Two upright cheeks, with centre planes 52 mm apart, join the trunk of a 30 kg running robot to the yoke that carries both hips; 600 are needed a year, for dry indoor use. With x pointing back and y up from the middle of the waist, each cheek meets a flat base plate at y = 3 (M5 screws at x = -22, 0 and 20), a yoke face at 45° that looks up and forward (M5 screws at (21.6, -55.0), (8.9, -67.7) and (-1.0, -77.6)), a front panel at x = -44 (M4 screws at y = -27 and -38), and, on the left cheek only, an M3 lead clip on its rear edge near (29.3, -22.5). Both hip drives at their peak put 120 N m on each cheek in its own plane, and neighbours leave 7 mm to either side of its centre plane.

All the screws enter through the edges, so they set the thickness. A 12 mm plate leaves 3.5 mm of metal on each side of an M5 thread, and stays inside the 14 mm of room.

The load is bending in the plate's own plane, where it is deep. The shortest joint is the 52 mm edge on the yoke. With its three holes taken off, 120 N m gives about 25 MPa there, which is little for 7075-T6. The worst yoke screw sees about 2.1 kN as the joint tries to tip, against some 6 kN of preload.

The outline therefore just links the faces: level on top, upright in front, 45° at the yoke. It is milled from 12 mm plate, and the edge holes are drilled in a jig. The M5 threads are 12 mm deep at the top and 10.5 mm at the yoke. Both cheeks carry the clip's thread, so one piece serves left and right.

The model, in CadQuery:

```python
"""Pelvis cheek. x back, y up; it stands between the base plate and the yoke."""

import math
import cadquery as cq

PITCH = {3: 0.5, 4: 0.7, 5: 0.8}
CORE = {3: 2.5, 4: 3.3, 5: 4.2}
SHOULDER = -13
HIP_Y, HIP_Z, HIP_TILT = 11, -84, 45  # output face of the left yaw drive
YOKE_SCREWS = (-28, -10, 4)
CHEEK_T = 12
CHEEK_FRONT = -44
CHEEK_BACK = 30
CHEEK_DROP = -58
CHEEK_SCREWS = (-22, 0, 20)
APRON_SCREWS = (-27, -38)
BASE_Z = 3
CLIP_M = 3
CLIP_THREAD = 5.75
HOLLOW_R = 14


def sin(degrees):
    return math.sin(math.radians(degrees))


def cos(degrees):
    return math.cos(math.radians(degrees))


def tap(body, points, way, m, depth):
    """Tapped holes in a face that looks that way."""
    for x, y in points:
        face = cq.Workplane(cq.Plane(origin=(x, y, 0), xDir=(0, 0, 1), normal=way))
        body = body.copyWorkplane(face).cboreHole(CORE[m], m, depth, depth + 2 * PITCH[m])
    return body


def on_yoke(y):
    return (
        HIP_Y - y * sin(HIP_TILT) + SHOULDER * cos(HIP_TILT),
        HIP_Z - y * cos(HIP_TILT) - SHOULDER * sin(HIP_TILT),
    )


CHEEK_REAR = (on_yoke(YOKE_SCREWS[0] - 10), (CHEEK_BACK, BASE_Z))  # the ends of its rear edge

# the hollow ends where a line from the toe touches it
toe = on_yoke(YOKE_SCREWS[-1] + 10)
hollow = (CHEEK_FRONT + 16, CHEEK_DROP - HOLLOW_R)
touch = math.atan2(toe[1] - hollow[1], toe[0] - hollow[0]) + math.acos(HOLLOW_R / math.dist(toe, hollow))
hollow_end = (hollow[0] + HOLLOW_R * math.cos(touch), hollow[1] + HOLLOW_R * math.sin(touch))

cheek = (
    cq.Workplane("XY")
    .workplane(offset=-CHEEK_T / 2)
    .moveTo(*CHEEK_REAR[1])
    .lineTo(CHEEK_FRONT, BASE_Z)
    .lineTo(CHEEK_FRONT, CHEEK_DROP)
    .lineTo(hollow[0], CHEEK_DROP)
    .tangentArcPoint(hollow_end, relative=False)
    .lineTo(*toe)
    .lineTo(*CHEEK_REAR[0])
    .close()
    .extrude(CHEEK_T)
)
cheek = tap(cheek, [(x, BASE_Z) for x in CHEEK_SCREWS], (0, 1, 0), 5, 12)
cheek = tap(cheek, [on_yoke(y) for y in YOKE_SCREWS], (cos(HIP_TILT), -sin(HIP_TILT), 0), 5, 10.5)
cheek = tap(cheek, [(CHEEK_FRONT, y) for y in APRON_SCREWS], (-1, 0, 0), 4, 11)

# cable clip in the middle of the rear edge
(x0, y0), (x1, y1) = CHEEK_REAR
cheek = tap(cheek, [((x0 + x1) / 2, (y0 + y1) / 2)], (y1 - y0, x0 - x1, 0), CLIP_M, CLIP_THREAD)

result = cheek
```
